Cover for the upper terminals of a three-pole 690 V fuse switch; it also steers arc gas from the hand. Millimetres: X across, Y up from the fuses' middle, Z from the mounting plate.

- Base: 249.4 wide, top Y 128, stepping in to Y 125 at Z 62–66, front Z 88, floor Z 21; screw posts X ±40, Y 85. Its 2 mm phase walls stand through at X ±39.2, below Y 54.
- Poles: X 0, ±80. Blades 6 thick swing in at Z 50–82; links reach Y 41.7, jaws start at Y 51.
- Arc chutes: 37.6 wide, Y 53–90, flange on Z 91, hook legs 44.2 over, barbs 46 over and 3.2 behind it; gas and loose 33 mm plates leave at Y 90.
- Lock bolt: X 103.4–115.4, Y 80.8–85.2.
- Carrier rests on Z 91; in front, stay within R77.5 about Y 26, Z 88.
- Cables leave upwards; a 12 mm finger reaches nothing live.
- Indoors, 35 °C; 20,000 a year.

The finger guards have to stand between the swinging links and the live jaws. Their faces are at Y 43.5, 1.8 mm clear of a link and 7.5 mm before the jaws. They reach back to Z 25, 4 mm off the base's floor. The blade slots are at most 7.8 mm wide, too narrow for a 12 mm finger.

Above each chute a cowl curves from Z 118 down to the hood. It turns the gas through an opening of about 29 × 10 mm, towards that pole's own vents. The cowl's side walls also overlap the arc plates' ends by at least 1.8 mm and shut them in.

I chose injection-moulded PA6-GF30 V0: it insulates, resists flame and suits 20,000 a year. The hood is 3 mm thick, which leaves the chute hooks 0.2 mm of play.

Slits and scores up to 1 mm deep let the fitter break out cable entries 32 or 52 mm wide.

CAD program (FreeCAD, mm):

```python
"""Upper cover."""

import math

import FreeCAD as App
import Part
from FreeCAD import Vector

WALL, DRAFT, PLAY = 2.5, 0.55, 0.2
COVE, SHUT_OFF = 1.25, 3  # radius of inside corners, and the lean of faces on which a mould's halves shut
SCREW_HOLE = 4.6
PITCH = 80
POLES, BARRIERS, BOTH = (-PITCH, 0, PITCH), (-PITCH / 2, PITCH / 2), (-1, 1)
BLADE_Z = 50
HALF_W, BASE_END, BASE_NECK, BASE_H, JOG_Z = 124.7, 128, 125, 88, (62, 66)
DECK = 21
SEAM_Z = 16.5
RECESS_X = HALF_W - WALL
INNER_X = 119.8
COVER_SCREW_Y = 85
LAP_X, LAP_Y = (39.2, 41.2), 54  # the phase walls of base and holder pass side by side between the links
JAW_Y = 51
TOP_END = 164
STEP = 5
STEP_Z = 69
PEG_H = 4
HOOD_Y = 43.5
HOOD_Z = 91
TOP_PLATE = 121
SLOT_W = 7.8
SLOT_END = 87
GUARD_X = 35
UPPER = (TOP_END, TOP_PLATE, TOP_END - STEP - 4.5)
PEGS_X, PEG_Z, BREAK_X = (-114.5, -45, 45, 114.5), 30.5, (16, 26)
GRILLE_W, GRILLE_Z, GRILLE_BOWS = 24, (7.5, 11.7, 16, 20.2, 24.5, 35, 40.5), (51, 60)
NARROW_X, NARROW_Z = 21, [(7, 14), (18, 25), (33, 51), (59, 65)]
BREAK_Z = [(7, 27), (32, 44), (47.5, 54), (58, 65)]
SCORES_Z, SCORE_BOWS, STEP_SLOT_X = (29.5, 66.5), (45.7, 55.5), 43.5
CHUTE_X = 18.5
CHUTE_Y = (53, 90)
CHUTE_TOP = 118
CHUTE_LEG = (20.7, 22.1)
COWL_X, COWL_R = 17.2, 76.3
SCOOP_Y = 26
KNOB_Y = 83
BOLT_X = 103.4
BOLT_W = 8
THROW = 4
# outlines are drawn in XY; SIDE stands them up in YZ, and END in XZ
XY = App.Placement()
SIDE = App.Placement(Vector(), App.Rotation(Vector(1, 1, 1), 120))
END = App.Placement(Vector(), App.Rotation(Vector(1, 0, 0), 90))


def outline(*points):
    points = [Vector(*p) for p in points]
    return Part.Face(Part.makePolygon(points + points[:1]))


def even(*half):
    """An outline that is the same left and right."""
    return outline(*half, *[(-u, v) for u, v in reversed(half) if u])


def rect(u0, u1, v0, v1):
    return outline((u0, v0), (u1, v0), (u1, v1), (u0, v1))


def bar(half, v0, v1, u=0):
    return rect(u - half, u + half, v0, v1)


def tile(u, v, wide, high):
    return bar(wide / 2, v - high / 2, v + high / 2, u)


def drafted(face, rise, draft):
    """A prism on a convex outline, narrowing by the draft."""
    base, top = [v.Point for v in face.OuterWire.OrderedVertexes], []
    inset = rise.Length * math.tan(math.radians(draft))
    for k, p in enumerate(base):
        a = (p - base[k - 1]).normalize()
        b = (base[(k + 1) % len(base)] - p).normalize()
        top.append(p + rise + (b - a) * (inset / a.cross(b).Length))
    sides = [outline(base[k - 1], base[k], top[k], top[k - 1]) for k in range(len(base))]
    return Part.Solid(Part.Shell([outline(*base), outline(*top)] + sides))


def pad(faces, start, end, plane=XY, draft=DRAFT):
    """Extrudes faces from start to end along the plane's axis; beyond 3 mm they narrow by the draft."""
    way = -1 if plane is END else 1
    rise = Vector(0, 0, way * (end - start))
    solids = [drafted(f, rise, draft) if draft and rise.Length > 3 else f.extrude(rise) for f in faces]
    place = plane * App.Placement(Vector(0, 0, way * start), App.Rotation())
    return [s.transformed(place.toMatrix()) for s in solids]


def flanks(face, start, end):
    """The same feature on the left and the right side."""
    return [solid for s in BOTH for solid in pad([face], s * start, s * end, SIDE, 0)]


def across(faces, half=HALF_W):
    return pad(faces, -half, half, SIDE, 0)


def at_poles(solids):
    return [s.translated(Vector(x, 0, 0)) for x in POLES for s in solids]


def cove(piece, where, radius=COVE):
    """Rounds the inside corners that a piece has so far; where picks them by their middles."""
    corners = []
    for edge in piece.Edges:
        middle = edge.valueAt((edge.FirstParameter + edge.LastParameter) / 2)
        if not where(middle):
            continue
        faces = piece.ancestorsOfType(edge, Part.Face)
        if len(faces) != 2:
            continue
        a, b = [f.normalAt(*f.Surface.parameter(middle)).normalize() for f in faces]
        # beside an inside corner there is material, beside an outside corner there is none
        if a.cross(b).Length > 0.5 and piece.isInside(middle + (a - b) * 0.01, 1e-5, False):
            corners.append(edge)
    return piece.makeFillet(radius, corners)


def base_profile(gap=0):
    return even((BASE_END + gap, 0), (BASE_END - 0.6 + gap, JOG_Z[0]), (BASE_NECK + gap, JOG_Z[1]), (BASE_NECK - 0.3 + gap, BASE_H))


def channel_floor(end):
    return max(end - STEP, BASE_END + 3)


def cover_room(end, plate, plate_end):
    room = pad([bar(RECESS_X, 0, end - 2.2)], 0, STEP_Z - WALL)[0]
    room = room.cut(pad([bar(5.4, channel_floor(end) - 2.7, end + 1, x) for x in BARRIERS], STEP_Z, 4))
    room = room.fuse(pad([bar(RECESS_X, 0, end - STEP - 1.7)], 0, BASE_H - WALL)).removeSplitter()
    return room.fuse(pad([bar(plate - 1.7, 0, plate_end - 1.7)], 0, BASE_H)).removeSplitter()


def blade_slots():
    return at_poles(pad([even((SLOT_W / 2 - 0.3, BLADE_Z - 2), (SLOT_W / 2, HOOD_Z))], HOOD_Y, JAW_Y + COVE, END))


def bow(half, z, sag, wide):
    """A curved slot."""
    low, high = [(Vector(-half, v), Vector(0, v + sag), Vector(half, v)) for v in (z - wide / 2, z + wide / 2)]
    curves = [Part.Arc(*low), Part.LineSegment(low[2], high[2]), Part.Arc(*high[::-1]), Part.LineSegment(high[0], low[0])]
    return Part.Face(Part.Wire([c.toShape() for c in curves]))


def arch(half, foot, top, radius):
    """The edges of an arch with round corners, from its right foot to its left."""
    k = radius * (1 - math.sqrt(0.5))
    right = [Vector(half, foot), Vector(half, top - radius), Vector(half - k, top - k), Vector(half - radius, top)]
    left = [Vector(-p.x, p.y) for p in reversed(right)]
    curves = [Part.LineSegment(right[0], right[1]), Part.Arc(*right[1:]), Part.LineSegment(right[3], left[0]),
              Part.Arc(*left[:3]), Part.LineSegment(left[2], left[3])]
    return [c.toShape() for c in curves]


def cover(end, plate, plate_end, walls=()):
    """A terminal cover with its contact hood and three break-out cable entries."""
    step, (inner, outer), room = end - STEP, BREAK_X, cover_room(end, plate, plate_end)
    shell = pad([bar(HALF_W, -1, BASE_H)], BASE_NECK - 1, end, END)[0]
    shell = shell.fuse(pad([bar(plate, BASE_NECK - 1, plate_end)], BASE_H - 1, BASE_H)).removeSplitter()
    shell = shell.cut(across([base_profile(PLAY), rect(0, end, -1, 0),
                              outline((step, STEP_Z + 0.5), (end, STEP_Z), (end, HOOD_Z), (step, HOOD_Z))])).removeSplitter()
    shell = shell.fuse(pad([bar(plate, HOOD_Y, plate_end)], BASE_H, HOOD_Z)).removeSplitter()
    shell = shell.makeFillet(1, [e for e in shell.Edges if e.CenterOfMass.z > HOOD_Z - 0.01])
    # phase walls, and finger guards with deep lips before the jaws
    hollow = room
    if walls:
        hollow = room.cut(pad([bar(1.6, BASE_NECK - PLAY, step - 0.7, x) for x in walls], BASE_H, DECK + 0.5))
    shell = shell.cut(hollow).removeSplitter()
    reach = min(plate, INNER_X - 1)
    shell = shell.fuse(pad([rect(max(x - GUARD_X, -reach), min(x + GUARD_X, reach), HOOD_Y, HOOD_Y + 2.7) for x in POLES],
                           BASE_H, DECK + 4)).removeSplitter()
    shell = shell.fuse(pad([bar(SLOT_W / 2 + WALL, HOOD_Y + 1, JAW_Y - PLAY, x) for x in POLES],
                           BASE_H, BLADE_Z - 2 - WALL)).removeSplitter()
    shell = cove(shell, lambda p: room.isInside(p, 0.01, True) and abs(p.y - BASE_NECK) > 2 * PLAY)  # but not where the base's walls butt
    shell = shell.cut(pad([even((117, -0.5), (112, 4.2))], end, BASE_END, END))
    # channels between the poles, and pegs for an extension shroud
    shell = shell.cut(pad([bar(2.6, 8, STEP_Z + 2, x) for x in BARRIERS], end, channel_floor(end), END))
    shell = shell.cut(pad([bar(1.2, 72, 83, s * STEP_SLOT_X) for s in BOTH], step, step - 3, END))
    shell = shell.fuse(pad([tile(x, PEG_Z, 2.6, 5) for x in PEGS_X], end, end + PEG_H, END, draft=3)).removeSplitter()
    shell = shell.cut(flanks(rect(BASE_END, end, SEAM_Z - 0.5, SEAM_Z + 0.5), HALF_W, HALF_W - 0.8))
    shell = shell.cut(pad([rect(s * (PITCH + outer), s * HALF_W, SEAM_Z - 0.5, SEAM_Z + 0.5) for s in BOTH], end, end - 0.6, END))
    # blade slots, screw holes and slits for the base's phase walls
    shell = shell.cut(blade_slots())
    shell = shell.cut(pad([bar(SLOT_W / 2, 0, SLOT_END, x) for x in POLES] + [bar(1.3, 0, LAP_Y, s * LAP_X[0]) for s in BOTH], HOOD_Z, BASE_H)
                      + [Part.makeCylinder(SCREW_HOLE / 2, HOOD_Z - BASE_H, Vector(x, COVER_SCREW_Y, BASE_H)) for x in BARRIERS])
    foot = STEP_Z + 0.6
    left, right = [Part.makeLine(Vector(s * (outer + 0.5), foot), Vector(s * (outer - 0.5), foot)) for s in BOTH]
    score = Part.Face(Part.Wire(arch(outer + 0.5, foot, STEP_Z + 14.5, 4) + [left]
                                + arch(outer - 0.5, foot, STEP_Z + 13.5, 3)[::-1] + [right]))
    # vent slots and break-out slits
    shell = shell.cut(at_poles(pad(
        [tile(0, z, GRILLE_W, 2) for z in GRILLE_Z] + [bow(GRILLE_W / 2, z, 2, 2) for z in GRILLE_BOWS]
        + [bar(1, *z, s * NARROW_X) for z in NARROW_Z for s in BOTH]
        + [bar(0.8, *z, s * x) for z in BREAK_Z for x in BREAK_X for s in BOTH], end, end - 3, END)))
    # score lines
    shell = shell.cut(at_poles(pad(
        [bar(0.8, 0, STEP_Z + 1, s * x) for x in BREAK_X for s in BOTH]
        + [tile(0, SCORES_Z[0], 2 * outer, 1.2), tile(0, SCORES_Z[1], 2 * inner, 1.2)]
        + [bow(inner, z, 2.5, 1.2) for z in SCORE_BOWS]
        + [tile(s * NARROW_X, SCORE_BOWS[1], outer - inner, 1.2) for s in BOTH], end, end - 1, END))).removeSplitter()
    shell = shell.cut(at_poles(pad([bar(0.6, STEP_Z - 0.6, STEP_Z + 1, s * x) for x in BREAK_X for s in BOTH], end, step, END)))
    shell = shell.cut(at_poles(pad([score, bow(inner, STEP_Z + 1.3, 7, 1.2)], step, step - 0.8, END)))
    return shell.removeSplitter()


def cowls(wall):
    """Cowls that turn each chute's gas under the hood, to its own pole's grille; or what lies a wall inside them."""
    blocks = pad([bar(COWL_X - wall, CHUTE_Y[1] + PLAY - wall, TOP_END, x) for x in POLES],
                 BASE_H, CHUTE_TOP - wall, draft=SHUT_OFF if wall else DRAFT)
    scoop = Part.makeCylinder(COWL_R - wall, 2 * HALF_W, Vector(-HALF_W, SCOOP_Y, BASE_H - 2), Vector(1, 0, 0))
    return [block.common(scoop) for block in blocks]


mouth, hook = CHUTE_Y[1] + PLAY, CHUTE_LEG[1] + 0.1
upper = cover(*UPPER, BARRIERS)
# the cowls shut the arc plates in; windows locate the chutes; holes for their hooks and the lock bolt
upper = upper.fuse(cowls(0)).removeSplitter()
upper = upper.cut(cowls(WALL)).removeSplitter()
upper = upper.cut(pad(
    [bar(half, start - PLAY, mouth, x) for x in POLES for half, start in ((CHUTE_X + 0.5, CHUTE_Y[0]), (hook, CHUTE_Y[1] - 8))]
    + [rect(PITCH + hook, BOLT_X + BOLT_W + THROW + 1, KNOB_Y - 4.5, KNOB_Y + 3)], HOOD_Z, BASE_H)).removeSplitter()
upper = cove(upper, lambda p: mouth + 1 < p.y < SCOOP_Y + COWL_R)

result = upper
Part.show(result)
```
